When the truck parks at its charger, a sprung contact presses against its flank and feeds 100 A at 24 V. We need the plate that it meets: two a truck, 600 a year.

The station's contact is flat, 100 mm long and 20 mm high. The truck stops within 30 mm either way along its length, and sinks by up to 5 mm as its tyre wears.

The plate lies in an insulating block that will be pocketed to your outline. Datum: the pocket's floor; the block's face is 6 mm above it. Two M6 brass screws, 55 mm either side of the middle, pull the plate onto copper sleeves, and one of them leads the current away. Nothing may catch the sliding contact. The neighbouring plate's centre is 92 mm away, and 40 mm of plastic should remain between them. The contact wears the plate a little at each visit.

The parking errors give the size: 100 + 2 x 30 = 160 mm of length and 20 + 2 x 5 = 30 mm of height. I make it 166 x 32 mm, which leaves 60 mm to the neighbouring plate.

It is copper, for its low contact resistance. Heating in the plate itself hardly counts: 100 A through 32 x 8 mm is 0.4 A/mm2. The thickness comes from the pocket instead. At 8 mm the plate stands 2 mm proud of the block, so the station's contact touches copper and not plastic, and there are 2 mm to wear away.

Both screws are countersunk level with the face, so the contact slides over them. Square ends would still catch it, each with a step 2 mm above the block. So the outer edge of each end has a bevel of 2.5 mm at 45 degrees, carried round both of its corners. With the tyre worn, the contact reaches 20 / 2 + 5 = 15 mm from the plate's middle line, but the end is straight for only 32 / 2 - 6 = 10 mm. As far out as the contact reaches, the bevel starts at least 0.5 mm below the block's face. It leaves 166 - 2 x 2.5 = 161 mm of flat length, where 160 mm is needed. At the face it bends on a radius of 16 mm and runs out at the long sides. If it followed the plate's own corners it would run on along those sides, and leave only 32 - 2 x 2.5 = 27 mm of the 30 mm of height. Only near the furthest parking error does a corner of the contact hang over the bevel, with about 7 of its 2000 mm2. The corners have a radius of 6 mm, which a milling cutter can follow in the pocket. The outline is laser-cut from plate and needs no tool; only the countersinks and the two bevels are a second step.

The model, in CadQuery:

```python
"""Charging contact."""

import cadquery as cq

SIDES = (1, -1)
CLEAR = {3: 3.4, 5: 5.5, 6: 6.6, 8: 9, 10: 11, 12: 13.5}  # clearance holes by thread; a hole at a thread's own size is tapped
CONTACT_L = 166
CONTACT_H = 32
CONTACT_T = 8
CONTACT_SCREW = 55
BEVEL = 2.5  # at each end, from below the block's face, so that the sliding contact meets no step
BEVEL_H = 42  # height and corner radius of the bevelled form at the face: it rounds the plate's corners and runs out at the long sides
BEVEL_R = 16

bevelled = (
    cq.Workplane("XY")
    .placeSketch(
        cq.Sketch()
        .rect(CONTACT_L + 2 * (CONTACT_T - BEVEL), BEVEL_H + 2 * CONTACT_T)
        .vertices()
        .fillet(BEVEL_R + CONTACT_T)
    )
    .extrude(CONTACT_T, taper=45)
)

contact = (
    cq.Workplane("XY")
    .rect(CONTACT_L, CONTACT_H)
    .extrude(CONTACT_T)
    .edges("|Z")
    .fillet(6)
    .intersect(bevelled)
    .faces(">Z")
    .workplane(origin=(0, 0, CONTACT_T))
    .pushPoints([(s * CONTACT_SCREW, 0) for s in SIDES])
    .cskHole(CLEAR[6], 13.5, 90)
)

result = contact
```
